Both lenses in a laser cutting head, one collimating and one focusing, are held down in aluminium holders by this part, which can be reached only along the lens's axis. Taking the lens's flat face as zero, its rim is 4 mm high, 30 mm across and free for contact outside the 26 mm aperture; the holder is 31.25 mm wide from 4 to 6.25 mm, then has an M32 x 0.75 thread up to 14 mm, and nothing may stand out beyond that. Laser light of 3 kW passes through the middle, the lenses come out for cleaning or exchange, and 200 pieces are needed a year.

A threaded ring presses the lens evenly all round and comes out again without harm. I turn it from C360 brass bar, which cuts cleanly in a fine thread and does not seize in the aluminium holder.

The bore is 26.5 mm, so the ring stays just outside the 26 mm aperture and out of the light. A plain nose, 29.5 mm across and 3 mm long, reaches down to the lens and touches only its flat rim, over a width of 1.5 mm.

The M32 x 0.75 thread starts 7 mm above the lens's flat face, while the holder's begins at 6.25 mm. The ring therefore meets the lens before it runs out of thread. Five millimetres of thread give more than six turns.

The top is at 12 mm, 2 mm short of the end of the holder's thread. A slot 2 mm wide and 1 mm deep, milled across it, takes a flat key from above, as there is no room for a spanner at the side.

CAD program (OpenSCAD, mm):

```openscad
// Lens ring.

$fn = 96;

LENS_THREAD_D = 32;
LENS_THREAD_START = 7;
LENS_THREAD_END = 12;
APERTURE = 26;
LENS_D = 30;
LENS_EDGE = 4;

eps = 0.01;

module ring() {
    d = LENS_THREAD_D;
    start = LENS_THREAD_START;
    top = LENS_THREAD_END;

    difference() {
        rotate_extrude()
            polygon([
                [(APERTURE + 0.5) / 2, LENS_EDGE],
                [(LENS_D - 0.5) / 2, LENS_EDGE],
                [(LENS_D - 0.5) / 2, start],
                [d / 2, start],
                [d / 2, top],
                [(APERTURE + 0.5) / 2, top]
            ]);

        // for the key
        translate([-d, -1, top - 1])
            cube([2 * d, 2, 1 + eps]);
    }
}

ring();
```
